Along a welding robot, fabric sleeves 52 mm across carry its cables and hoses. At ten places these, and at two more the bare lines, must be held down on a flat face, in most cases where a free loop begins. The grip must stop the sleeve from creeping when a loop tugs at it, without crushing the lines inside, which are packed in rubber there. Each place has two tapped M6 holes, 104 mm apart, one on either side of the sleeve. Some lie in weld spatter. Lines are changed on site with hand tools, so one pattern should serve everywhere: 18,000 a year.

A hat-shaped strap does this with one piece and two screws. It is laser-cut from 3 mm mild steel, bent four times and painted.

The inside is 60 mm wide and 49 high. The 52 mm sleeve is therefore squeezed 3 mm flat and can spread sideways, which grips it without pinching the lines. At 40 mm the strap is wide enough to hold the sleeve straight, and the inner bends have a 4 mm radius.

Left as the laser cuts them, the strap's long edges would be sharp, and would chafe the fabric where a loop begins. On the side toward the sleeve they are therefore rounded to 1 mm, before the strap is bent.

The bare lines do not fill the strap: one bundle stands 44 mm high, the other 33. They too must be packed in rubber, to the sleeve's 52 mm, or the strap does not hold them.

The feet reach 62 mm from the middle. Their holes, at 52, leave room beside the upright walls for screw heads and a key.

The feet are bent first. The last two bends close the hat, and at the very last one the first foot would strike a straight punch, so a gooseneck punch makes it.

The part in CadQuery (millimetres):

```python
"""Cable clamp."""

import cadquery as cq

CLEARANCE = 6.6  # M6
THIN = 3.04  # steel sheet
BEND_RADIUS = 4

CLAMP_WIDE = 60
CLAMP_HIGH = 49
CLAMP_BOLTS = ((-52, 0), (52, 0))


def hat(inside, high, foot):
    half = inside / 2
    return [(-half - foot, 0), (-half, 0), (-half, high), (half, high), (half, 0), (half + foot, 0)]


near = hat(CLAMP_WIDE, CLAMP_HIGH, 32)
far = [(x, z + THIN) for x, z in hat(CLAMP_WIDE + 2 * THIN, CLAMP_HIGH, 32 - THIN)]

clamp = cq.Workplane("XZ", origin=(0, 20, 0)).polyline(near + far[::-1]).close().extrude(40)

# inside of the bends, then outside
clamp = (
    clamp.edges("|Y")
    .filter(lambda e: abs(e.Center().x) < 40 and THIN / 2 < e.Center().z < CLAMP_HIGH + THIN / 2)
    .fillet(BEND_RADIUS)
)
clamp = (
    clamp.edges("|Y")
    .filter(lambda e: abs(e.Center().x) < 40 and not THIN / 2 < e.Center().z < CLAMP_HIGH + THIN / 2)
    .fillet(BEND_RADIUS + THIN)
)

# the long edges toward the sleeve; it runs on round the bends to the ends of the feet
clamp = clamp.edges("|X").edges(">>Z[-2]").fillet(1)

holes = (
    cq.Workplane("XY", origin=(0, 0, -0.5))
    .pushPoints(CLAMP_BOLTS)
    .circle(CLEARANCE / 2)
    .extrude(THIN + 1)
)

result = clamp.cut(holes)
```
